For a 25 µL glass syringe we need a replaceable needle, 2,000 a year plus spares. It pierces rubber septa and enters injection ports that guide 0.72 mm needles.

Datum is the front face of the nut that holds it; 51 mm must stand free in front. Behind the datum it passes a collar with a 0.75 mm hole, which is crimped on it, and a soft ferrule that seals round it. Then it enters the barrel's 0.73 mm bore. The plunger's zero position is 10.3 mm behind the datum, but the plunger can overrun by 0.2 mm and must never touch the needle. The space between them is lost sample, so keep it small.

The needle itself may hold no more than 2.2 µL. Hand suction should still fill 25 µL of water within 10 s. Solvents include acetone and ethanol, and pressure reaches 68.9 bar.

Three diameters meet here: the port's 0.72, the collar's 0.75 and the barrel's 0.73 mm. Heavy-walled capillary tube of 0.7 mm outside and 0.2 mm bore in stainless 304, ordered at no more than 0.71 mm outside, passes them all, and only has to be cut, ground at the point and electropolished. Common hypodermic tube of 0.7 mm won't do: ISO 9626 lets it reach 0.73 mm, which can jam in the barrel, and its usual bore of some 0.4 mm would hold 7.7 µL.

Length is 51 mm free plus 10.3 mm to the plunger's zero, less a 0.3 mm gap: 61 mm. The gap covers the 0.2 mm overrun with 0.1 mm to spare while the barrel sits against its shoulder.

The bore follows from the retained volume. At 0.2 mm the needle holds 0.0314 x 61 = 1.9 µL. It still flows well enough: for water, πr⁴Δp/8μL gives about 6 µL/s at only 0.1 bar of suction, so 25 µL takes some 4 s. The thick wall also stiffens the needle.

A 12° bevel makes a point 3.3 mm long, to slit the septum rather than punch it.

The part in CadQuery (millimetres):

```python
"""Needle, along x from its point at x = 0. The datum, the nut's front face, lies at x = 51.

ZERO_X, NUT_X and NEEDLE_X are places along the whole syringe, from another origin; here they only give the length.
"""

from math import radians, tan
import cadquery as cq

ZERO_X = -1
TAIL_GAP = 0.3
NEEDLE_D, NEEDLE_BORE, NEEDLE_FREE, BEVEL = 0.7, 0.2, 51, 12
NUT_X = -11.3
NEEDLE_X = NUT_X - NEEDLE_FREE
NEEDLE_L = ZERO_X - TAIL_GAP - NEEDLE_X

slope = tan(radians(BEVEL))
bevel_cut = (
    cq.Workplane("XZ")
    .polyline([
        (-1, -NEEDLE_D / 2 - slope),
        (NEEDLE_D / slope + 1, NEEDLE_D / 2 + slope),
        (-1, NEEDLE_D / 2 + slope),
    ])
    .close()
    .extrude(NEEDLE_D, both=True)
)

needle = (
    cq.Workplane("YZ")
    .circle(NEEDLE_D / 2)
    .circle(NEEDLE_BORE / 2)
    .extrude(NEEDLE_L)
    .cut(bevel_cut)
)

result = needle
```
